A drone's battery stands upright on this floor. The pack weighs 4.4 kg. Its flat sole is 157 × 84 mm, centred at (0, 195), with x across and y rearward from the craft's centre.

The floor hangs from four posts with M4 threads, at (±68, 141) and (±95, 239), screwed from below. The worst load comes at full thrust with an empty spray tank: 600 N lifting 14.4 kg, so the pack presses down with about 183 N. Latches higher up keep it from rising.

The craft is rinsed daily and flies in rain, so water must not stand under the pack. Nothing else limits the part's outline. Build rate: 1,000 a year.

A flat plate on four screws is enough, so I rout it from 3 mm phenolic laminate, with 4.5 mm holes for the posts.

Two windows of 56 × 58 mm under the pack let water out and save weight. They leave a rim at least 13 mm wide under the sole and a 16 mm bar down the middle, so the pack still stands on laminate all round.

The strip behind the windows is the one to check. It is 34 mm wide and spans 190 mm between the rear posts. The pack stands nearer the rear posts, which take 55% of the load. With those 101 N spread over the sole's 157 mm, the strip bends with 50.5 × (95 - 39) = 2.8 N m. Over its 51 mm³ that is 55 MPa, about half of what such laminate stands in bending.

The outline narrows toward the front posts, and a small nib stands in the middle of the rear edge.

The model, in build123d:

```python
"""Cage tray."""

from build123d import *

M4_CLEAR = 4.5
PLATE_T = 3
PLATE_R = 4
CAGE_X, CAGE_BACK, CAGE_CORNER = 100, 258, 12
CAGE_TAIL = [(CAGE_X, CAGE_BACK - CAGE_CORNER), (CAGE_X - CAGE_CORNER, CAGE_BACK), (0, CAGE_BACK)]
HANGERS = [(68, 141), (95, 239)]  # pillars that the battery cage hangs from
CAGE_FRONT, CAGE_NIB = 134, 5  # the nib stands in the middle of the rear edge
BATTERY_SIZE = (163, 90, 222)
BATTERY_Y = 195
BAY_PLAY = 1
BAY_LEAD = 1.5
SIDES = (-1, 1)


def both(points):
    """Each point of the right side and its twin on the left."""
    return [(s * x, y) for x, y in points for s in SIDES]


def whole(half):
    """A symmetric outline from its right half, without the points that only split a straight edge."""
    ring = [*half, *((-x, y) for x, y in reversed(half) if x)]
    return [p for a, p, b in zip(ring[-1:] + ring, ring, ring[1:] + ring) if p[0] or not a[1] == p[1] == b[1]]


def outline(points, radius=0, inset=0):
    """A closed outline with its corners rounded, drawn in by inset."""
    if sum(a[0] * b[1] - a[1] * b[0] for a, b in zip(points, points[1:] + points)) < 0:
        points = points[::-1]
    with BuildSketch() as sketch:
        Polygon(*points, align=None)
        if inset:
            offset(amount=-inset, kind=Kind.INTERSECTION)
        if radius:
            fillet(sketch.vertices(), radius)
    return sketch.sketch


BAY = (0, BATTERY_Y, BATTERY_SIZE[0] + 2 * BAY_PLAY, BATTERY_SIZE[1] + 2 * BAY_PLAY)
CAGE_EDGE = whole([(0, CAGE_FRONT), (CAGE_X - 2 * CAGE_CORNER, CAGE_FRONT), (CAGE_X - CAGE_CORNER / 2, CAGE_FRONT + 1.5 * CAGE_CORNER), (CAGE_X, CAGE_BACK - 3 * CAGE_CORNER), *CAGE_TAIL[:-1], (CAGE_NIB, CAGE_BACK), (0, CAGE_BACK + CAGE_NIB)])
edge = CAGE_EDGE
holes = {M4_CLEAR: both(HANGERS)}
windows = [(s * 36, BATTERY_Y, 56, 58) for s in SIDES]
bay = False

with BuildPart() as part:
    with BuildSketch():
        add(outline(edge, PLATE_R))
        for d, points in holes.items():
            with Locations(*points):
                Circle(d / 2, mode=Mode.SUBTRACT)
        for x, y, length, width in [*windows, *[BAY] * bay]:
            with Locations((x, y)):
                RectangleRounded(length, width, PLATE_R, mode=Mode.SUBTRACT)
    extrude(amount=PLATE_T)
    if bay:
        chamfer(max(part.faces().sort_by(Axis.Z)[-1].inner_wires(), key=lambda wire: wire.length).edges(), BAY_LEAD)

result = part.part
```
